Three small infrared windows close the obstacle sensor in a drone's nose, two before emitters and one before a receiver, all working at 940 nm; that makes 180,000 a year. Each is set from the front into a round socket 4.1 mm across and 1.5 mm deep, with a bore of about 3.05 mm behind it in which the 3 mm component ends about 0.1 mm short of the socket's floor. It must look dark from outside, keep dust out and carry no load.

The window has to pass 940 nm and hide what is behind it, which a dark, infrared-passing polycarbonate does. One shape serves all three places.

It is a disc 4.02 mm across, so it drops into the 4.1 mm socket with 0.04 mm all round, and it is glued on the ledge round the bore. The back is flat because the component ends only 0.1 mm behind it. A 0.2 mm bevel on the rear edge eases it in.

The front is a shallow dome, 1.2 mm high at the rim and 1.5 mm in the middle, level with the socket's mouth. On such a small disc a gate stub would stand out and jam in the socket. A flat cut 0.3 mm into the rim gives the gate a place inside the circle. It is no deeper because the window must cover the ledge there too, to keep dust out. The flat lies 1.71 mm from the middle and the bore's edge 1.525 mm, so the window overlaps the ledge by 0.185 mm, or 0.145 mm if it sits off centre. A flat of 0.5 mm would lie at 1.51 mm and miss the ledge by 0.015 mm, or 0.055 mm off centre. The gate stub must stay below 0.2 mm; up to 1.2 mm wide, it then keeps its corners inside the circle.

The model, in CadQuery:

```python
"""Nose insert. A dark lens that passes infrared."""

import math

import cadquery as cq

INSERT_D = 4.1
INSERT_T = 1.5
GATE_FLAT = 0.3  # on the rim of an insert; at 0.5 it would miss the ledge round the bore

r = INSERT_D / 2 - 0.04
crown = 0.3  # height of the domed face
dome_r = (r**2 + crown**2) / (2 * crown)
dome_mid = (r / 2, INSERT_T - dome_r + math.sqrt(dome_r**2 - (r / 2) ** 2))

window = (
    cq.Workplane("XZ")
    .moveTo(0, 0)
    .lineTo(r - 0.2, 0)
    .lineTo(r - 0.02, 0.2)
    .lineTo(r, INSERT_T - crown)
    .threePointArc(dome_mid, (0, INSERT_T))
    .close()
    .revolve(360, (0, 0), (0, 1))
)

gate = cq.Workplane("XY", origin=(r - GATE_FLAT, 0, 0)).box(
    INSERT_D, 2 * INSERT_D, 4 * INSERT_T, centered=(False, True, True)
)

result = window.cut(gate)
```
